One deck holds the lower ends of a small servo's gear train; x runs from the case's centre, z from the deck's seat. The rebate around it is 21.5 × 10.2 mm, R4, 2.6 mm high; below z 0 the case is open 9.8 mm wide from x -9 (corners R4) to 10.4 (R4.5), but left of x -0.9 only down to z -0.9, save for the motor's 10.1 mm bore. It meets a motor at x -5.125 (face z -0.8, nose 3 × 0.6, 2.4 mm pinion up to 1.35); a 3.6 × 1.0 mm pin bush at -0.125, top at 0.55, under an 8.42 mm wheel and, from z 3.8 to 5.4, an 8.8 mm one; a 1.0 mm pin at -5.625, its 9.06 mm gear riding at 2.8; a 6 × 1.8 mm bearing at 6.0, underside -1.4; a potentiometer beneath that, face -3.8, collar 4.5 mm, 1.4 mm screws at x 2.2, y ±3.3; and four cover ribs by the side walls at x ±2.8, reaching down to 4.955. The output's lug, 24° wide, 4.1 mm in radius and down to z 0.6, must stop ±100° from +x under 0.39 N m; 30,000 yearly, 60 °C.

So many seats at different levels on one small piece point to injection moulding. Glass-filled PA6 has the stiffness for the pins and the strength for the stops.

Eight crush ribs overlap the rebate by 0.04 mm each and centre the deck without a tight tolerance all round. Four posts rise to 5.0 mm, so the cover's ribs nip them by 0.045 mm and hold the deck down.

The second pin stands almost over the motor pinion, so a hood closes over the pinion and carries the pin in a seat 1.05 mm deep. The well for the 8.42 mm wheel cuts the hood's side away, which lets the wheel drop straight in and mesh.

The bearing and the bush press in from above against ledges. The potentiometer's collar hole is 0.3 mm oversize, so it can centre on the shaft before its screws are tightened.

The lug runs in a track with solid ends. Each offers 0.93 × 1.9 mm, which takes 107 N at 61 MPa.

CAD program (CadQuery, mm):

```python
"""Gear deck. Heights count from the case's base; the brief's z 0, the deck's seat, is DECK_Z here."""

import math
import cadquery as cq


class Mesh:
    def __init__(self, module, teeth, shift, addenda, pressure_angle, backlash, heading):
        self.module = module
        self.teeth = teeth
        self.shift = shift
        self.addenda = addenda
        self.pressure_angle = pressure_angle
        self.backlash = backlash
        self.heading = heading


LENGTH, WIDTH = 23, 12
PILOT_HOLE_D, PILOT_RUN_OUT = 1.2, 0.6  # for thread-forming screws
REBATE_L, REBATE_W, REBATE_R = 21.5, 10.2, 4  # locates deck and covers
REBATE_PLAY = 0.1
LEAD_IN = 0.2
MOTOR_MESH = Mesh(0.2, (9, 41), 0.5, (0.8, 1.05), 20, 0.05, 0)
THIRD_MESH = Mesh(0.25, (10, 34), 0.3, (0.9, 0.9), 25, 0.03, 0)
OUTPUT_MESH = Mesh(0.35, (10, 25), 0.4, (0.9, 0.95), 25, 0.025, 0)
WHEEL = 1


def centre_distance(mesh):
    return mesh.module * sum(mesh.teeth) / 2


def tip_radius(mesh, member):
    return mesh.module * (mesh.teeth[member] / 2 + mesh.addenda[member] + (mesh.shift, -mesh.shift)[member])


OUTPUT_X = 6
MIDDLE_X = OUTPUT_X - centre_distance(OUTPUT_MESH)
SECOND_X = MIDDLE_X - centre_distance(THIRD_MESH)
MOTOR_X = MIDDLE_X - centre_distance(MOTOR_MESH)
FIRST_Z = 17.05
SECOND_Z = 19.3
MIDDLE_PIN_D = 1.2
SECOND_PIN_D = 1.0
PIN_GRIP = 0.02
DECK_BUSH = (3.6, 1.0, MIDDLE_PIN_D - PIN_GRIP)
BUSH_LEDGE = 0.35
SEAT_LEAD = 0.1
NYLON_GRIP, NYLON_STRAIN = 0.03, 0.01  # of the knurled bushes, the bearings and the second pin; the strain limits it in small seats
LOWER_BEARING = (2.5, 6, 1.8)
LOWER_BEARING_Z = 15.1
LUG_RADII = (1.4, 2.85, 4.1)
LUG_ANGLE = 24
TRAVEL, OVERRUN = 90, 10  # each way: the controller's range, and from there to the stops; it brakes within 5
POCKET_TO_X = 10.4
POCKET_W = 9.8
POCKET_RADII = (1.6, 4.5)
RECESS_L = 18
DECK_Z, DECK_RIM_Z, DECK_WALL = 16.5, 19.0, 0.8
FLOOR_PLAY, WELL_Z, END_WELL_Z, WELL_PLAY = 0.15, 16.9, 17.4, 0.15
CRUSH_RIB_R, CRUSH_RIB_H, CRUSH_RIB_GRIP = 0.4, 1.5, 0.04  # eight ribs centre it in the case
POST_X, POST_L, POST_W, POST_TOP_Z = 2.8, 1.4, 0.9, 21.5  # four posts lead the top cover
HOOD_D, HOOD_ROOF_Z, COLLAR_D, SECOND_PIN_Z, NOSE_PLAY = 4.8, 18.0, 2.2, 18.25, 0.02
BEARING_BOSS_D, POT_BOSS_D = 7.6, 2.8
GATE_X, GATE_PAD_D = 1.5, 1.6  # the gate's scar lies clear of all that fits
MOTOR_FACE_Z = 15.7
MOTOR_NOSE_D = 3
POT_Z = 12.7
POT_COLLAR_D = 4.5
POT_EAR_T = 0.6
POT_FLOAT = 0.3  # round its collar and screws: it centres on the output gear before they are tightened
POT_SCREW_X = 2.2
POT_SCREW_Y = 3.3
POT_SCREW_L = 3.5
POT_SCREW_PLACES = [(POT_SCREW_X, sy * POT_SCREW_Y) for sy in (-1, 1)]
POST_PLACES = [(sx * POST_X, sy * (REBATE_W - REBATE_PLAY - POST_W) / 2) for sx in (-1, 1) for sy in (-1, 1)]
DECK_BUSH_Z = FIRST_Z - DECK_BUSH[1]


def level(z, x=0, y=0):
    return cq.Workplane("XY", origin=(x, y, z))


def polar(radius, degrees):
    return radius * math.cos(math.radians(degrees)), radius * math.sin(math.radians(degrees))


def cylinder(x, radius, z, end_z):
    return level(z, x).circle(radius).extrude(end_z - z)


def spigot(z, top_z, inset=0.0):
    """What enters a rebate of the middle case."""
    less = REBATE_PLAY + 2 * inset
    return (
        level(z)
        .box(REBATE_L - less, REBATE_W - less, top_z - z, centered=(True, True, False))
        .edges("|Z")
        .fillet(REBATE_R - less / 2)
    )


def boss_arm(x, y, diameter):
    """A slot from the output axis to a place on the potentiometer's side."""
    run_x, run_y = OUTPUT_X - x, -y
    return (
        level(POT_Z, (x + OUTPUT_X) / 2, y / 2)
        .slot2D(math.hypot(run_x, run_y) + diameter, diameter, math.degrees(math.atan2(run_y, run_x)))
        .extrude(MOTOR_FACE_Z - POT_Z)
    )


def lead_in(x, y, z, diameter, size=LEAD_IN, up=1):
    """The chamfer at the mouth of a seat that reaches up, or down with up=-1."""
    cone = cq.Solid.makeCone(
        diameter / 2 + size, diameter / 2 - size, 2 * size, cq.Vector(x, y, z), cq.Vector(0, 0, up)
    )
    return cq.Workplane(obj=cone)


def press_seat(x, z, end_z, diameter):
    """A blind seat in nylon that reaches down from z."""
    grip = min(NYLON_GRIP, NYLON_STRAIN * diameter)
    return cylinder(x, (diameter - grip) / 2, z, end_z).union(lead_in(x, 0, z, diameter, SEAT_LEAD, up=-1))


well_r = tip_radius(MOTOR_MESH, WHEEL) + WELL_PLAY
stop_angle = TRAVEL + OVERRUN + LUG_ANGLE / 2

deck = spigot(DECK_Z, DECK_RIM_Z)
deck = deck.edges("<Z").chamfer(LEAD_IN)
deck = deck.edges(">Z").chamfer(LEAD_IN / 2)

# crush ribs, on the sides and the ends
run_x, run_y, reach = REBATE_L / 2 - REBATE_R, REBATE_W / 2 - REBATE_R, REBATE_R + CRUSH_RIB_GRIP - CRUSH_RIB_R
for pitch_x, pitch_y in ((run_x, run_y + reach), (run_x + reach, run_y)):
    ribs = (
        level(DECK_Z)
        .rarray(2 * pitch_x, 2 * pitch_y, 2, 2)
        .circle(CRUSH_RIB_R)
        .extrude(CRUSH_RIB_H)
        .edges("<Z")
        .chamfer(LEAD_IN)
    )
    deck = deck.union(ribs)

# floor, which the motor stands against
floor = (
    level(MOTOR_FACE_Z, FLOOR_PLAY - RECESS_L / 2)
    .box(
        RECESS_L / 2 + POCKET_TO_X - 2 * FLOOR_PLAY,
        POCKET_W - 2 * FLOOR_PLAY,
        DECK_Z - MOTOR_FACE_Z,
        centered=(False, True, False),
    )
    .edges("|Z")
    .fillet(POCKET_RADII[1] - FLOOR_PLAY)
)
deck = deck.union(floor)

# bosses for the lower bearing and the potentiometer
bosses = cylinder(OUTPUT_X, BEARING_BOSS_D / 2, POT_Z, MOTOR_FACE_Z)
for x, y in POT_SCREW_PLACES:
    bosses = bosses.union(boss_arm(x, y, POT_BOSS_D))
bosses = bosses.union(boss_arm(GATE_X, 0, GATE_PAD_D))
deck = deck.union(bosses)

# leaves a hood over the motor pinion
end_well = (
    spigot(END_WELL_Z, DECK_RIM_Z, DECK_WALL)
    .cut(
        level(END_WELL_Z, -POST_X - POST_L / 2 - LEAD_IN)
        .box(LENGTH, WIDTH, DECK_RIM_Z - END_WELL_Z, centered=(False, True, False))
    )
    .cut(cylinder(MOTOR_X, HOOD_D / 2, END_WELL_Z, DECK_RIM_Z))
)
deck = deck.cut(end_well)

# the lug's track, which ends at two solid stops
stops = (
    level(WELL_Z, OUTPUT_X)
    .polyline([(0, 0), polar(WIDTH, stop_angle), (-WIDTH, 0), polar(WIDTH, -stop_angle)])
    .close()
    .extrude(DECK_RIM_Z - WELL_Z)
)
well = (
    cylinder(OUTPUT_X, LUG_RADII[2] + WELL_PLAY / 2, WELL_Z, DECK_RIM_Z)
    .cut(stops)
    .union(cylinder(OUTPUT_X, LOWER_BEARING[1] / 2 + SEAT_LEAD + WELL_PLAY / 2, WELL_Z, DECK_RIM_Z))
    .union(cylinder(MIDDLE_X, well_r, WELL_Z, DECK_RIM_Z))  # the first wheel drops straight in, past the hood
)
deck = deck.cut(well)

# thrust collar under the second gear
deck = deck.union(cylinder(SECOND_X, COLLAR_D / 2, DECK_RIM_Z, SECOND_Z))

# posts, between the wheels
posts = (
    level(DECK_RIM_Z - LEAD_IN)
    .pushPoints(POST_PLACES)
    .rect(POST_L, POST_W)
    .extrude(POST_TOP_Z - DECK_RIM_Z + LEAD_IN)
    .faces(">Z")
    .edges(">Y or <Y")
    .chamfer(1.5 * LEAD_IN)
)
deck = deck.union(posts)

deck = deck.cut(cylinder(MOTOR_X, (MOTOR_NOSE_D + NOSE_PLAY) / 2, MOTOR_FACE_Z, HOOD_ROOF_Z))
deck = deck.cut(lead_in(MOTOR_X, 0, MOTOR_FACE_Z, MOTOR_NOSE_D))

deck = deck.cut(press_seat(SECOND_X, SECOND_Z, SECOND_PIN_Z, SECOND_PIN_D))

deck = deck.cut(press_seat(MIDDLE_X, WELL_Z, DECK_BUSH_Z, DECK_BUSH[0]))
deck = deck.cut(cylinder(MIDDLE_X, DECK_BUSH[0] / 2 - BUSH_LEDGE, WELL_Z, MOTOR_FACE_Z))

deck = deck.cut(press_seat(OUTPUT_X, WELL_Z, LOWER_BEARING_Z, LOWER_BEARING[1]))
deck = deck.cut(cylinder(OUTPUT_X, (POT_COLLAR_D + POT_FLOAT) / 2, WELL_Z, POT_Z))

for x, y in POT_SCREW_PLACES:
    pilot = level(POT_Z, x, y).circle(PILOT_HOLE_D / 2).extrude(POT_SCREW_L - POT_EAR_T + PILOT_RUN_OUT)
    deck = deck.cut(pilot).cut(lead_in(x, y, POT_Z, PILOT_HOLE_D))

result = deck
```
